- This is the blade that cuts fresh concrete to level, ahead of a compacting plate.
- Working width 2,500 mm. Datum: the middle of its front face, at the cutting edge.
- Two hangers hold it from behind, 692 mm each side. Each takes two M10 bolts, 100 mm apart, 75 mm above the edge.
- Two mast brackets sit behind it, 879 mm each side. Each takes four M8 bolts: 76 mm apart, 27 and 75 mm above the edge.
- A side wing at each end fits in from behind and takes M6 screws from above and below, at 1,165 and 1,215 mm from the middle and 37 mm behind the front face.
- Concrete pushes with up to 1.74 kN, spread over the width. Nothing may protrude below the edge.
- It hangs far out on an arm, so each kilogram costs ballast.
- Wet concrete. 300 a year.

One constant section over 2.5 m, light and straight: that calls for an extrusion, and 300 a year pays for the die. In 6063-T6 it weighs 1,250 mm² × 2,500 mm × 2.7 g/cm³ = 8.4 kg.

The section is a channel, 150 mm high and 55 mm deep, 5 mm thick throughout. The closed web faces the concrete. The flanges point backward, where they stiffen it against the push and hold the wings between them.

Each end overhangs its hanger by 558 mm. The push of 0.7 N/mm bends it there with 108 N m; the section modulus is about 8,000 mm³, so the stress is 14 MPa and the ends give by about 0.3 mm.

The bar is sawn and drilled in a jig, so hangers and masts line up. The lower wing holes are countersunk; a 90° head for M6 sinks 3.75 mm into the 5 mm flange and leaves the underside flush. The blade is painted.

The part in build123d (millimetres):

```python
"""Plow.

x points forward, into the concrete, y across and z up. The middle of the front face, at the cutting edge, lies at (-1155, 0, 25).
"""

from math import radians, sin, tan
from build123d import *

SIDES = (-1, 1)
X = Vector(1, 0, 0)
Z = Vector(0, 0, 1)
CLEAR = {3: 3.4, 4: 4.5, 5: 5.5, 6: 6.6, 8: 9, 10: 11, 12: 12.5}
SUNK_HEAD = 2.24
CHEEK_Y = 692
PLATE_W = 2500
PLOW_X = -1155
PLOW_Z = (25, 175)
PLOW_DEPTH = 55
PLOW_WEB = 5
PLOW_FLANGE = 5
PLOW_MID, PLOW_IN = sum(PLOW_Z) / 2, PLOW_X - PLOW_WEB
HANGER_BOLT_Y = 50
WING_BOLT_X = -1192
WING_BOLT_Y = (1165, 1215)
MAST_Y = 935
MAST_BOLTS = [(s * 38, z) for s in SIDES for z in (52, 100)]
MAST_POST = (60, 30)
CLAMP_H = 58
CLAMP_PAD_T = 12
MAST_POST_Y = MAST_Y - CLAMP_H / 2 - CLAMP_PAD_T - MAST_POST[1] / 2


def outline(points):
    """A face from corners (u, v), or (u, v, radius) where a corner is rounded."""
    spots, edges = [Vector(*p[:2]) for p in points], []
    ends = []
    for k, p in enumerate(spots):
        back, on = (spots[k - 1] - p).normalized(), (spots[(k + 1) % len(spots)] - p).normalized()
        r = points[k][2] if len(points[k]) > 2 else 0
        half = radians(back.get_angle(on)) / 2
        ends.append((p + back * (r / tan(half)), p + on * (r / tan(half))))
        if r:
            edges.append(Edge.make_three_point_arc(ends[k][0], p + (back + on).normalized() * (r / sin(half) - r), ends[k][1]))
    edges += [Edge.make_line(a[1], b[0]) for a, b in zip(ends, ends[1:] + ends[:1]) if (a[1] - b[0]).length > 1e-6]
    face = Face(Wire.combine(edges)[0])
    return face if face.normal_at().Z > 0 else -face


def facing(point, z, x=None):
    return Location(Plane(origin=point, z_dir=z, x_dir=x))


def holes(points, way, d, length=100):
    """Holes of that length, centred on the points."""
    with Locations(*[facing(p, way) for p in points]):
        Cylinder(d / 2, length, mode=Mode.SUBTRACT)


def sink_d(d):
    return round(SUNK_HEAD * d + 0.05, 1)


def countersinks(points, way, d):
    """Seats of 90 degrees for screws of size d, which go in along way."""
    r = sink_d(d) / 2
    with Locations(*[facing(p, way) for p in points]):
        Cone(r, d / 2, r - d / 2, align=(Align.CENTER, Align.CENTER, Align.MIN), mode=Mode.SUBTRACT)


def across(face, width, y=0, mode=Mode.ADD):
    """A side view (x, z), extruded along y."""
    extrude(Plane.XZ.offset(-y) * face, amount=width / 2, both=True, mode=mode)


PLOW_TIP = PLOW_X - PLOW_DEPTH
PLOW_SECTION = [(PLOW_TIP, PLOW_Z[0]), (PLOW_X, PLOW_Z[0]), (PLOW_X, PLOW_Z[1]), (PLOW_TIP, PLOW_Z[1]), (PLOW_TIP, PLOW_Z[1] - PLOW_FLANGE),
                (PLOW_IN, PLOW_Z[1] - PLOW_FLANGE), (PLOW_IN, PLOW_Z[0] + PLOW_FLANGE), (PLOW_TIP, PLOW_Z[0] + PLOW_FLANGE)]
HANGER_BOLTS = [(s * CHEEK_Y + t * HANGER_BOLT_Y, PLOW_MID) for s in SIDES for t in SIDES]
MAST_BASE_BOLTS = [(s * MAST_POST_Y + y, z) for s in SIDES for y, z in MAST_BOLTS]
WING_BOLTS = [(WING_BOLT_X, s * y) for s in SIDES for y in WING_BOLT_Y]

with BuildPart() as plow:
    across(outline(PLOW_SECTION), PLATE_W)
    holes([(PLOW_X, y, z) for y, z in HANGER_BOLTS], X, CLEAR[10], 20)
    holes([(PLOW_X, y, z) for y, z in MAST_BASE_BOLTS], X, CLEAR[8], 20)
    holes([(*p, z) for p in WING_BOLTS for z in PLOW_Z], Z, CLEAR[6], 12)
    countersinks([(*p, PLOW_Z[0]) for p in WING_BOLTS], Z, 6)  # nothing stands under the cutting edge

result = plow.part
```
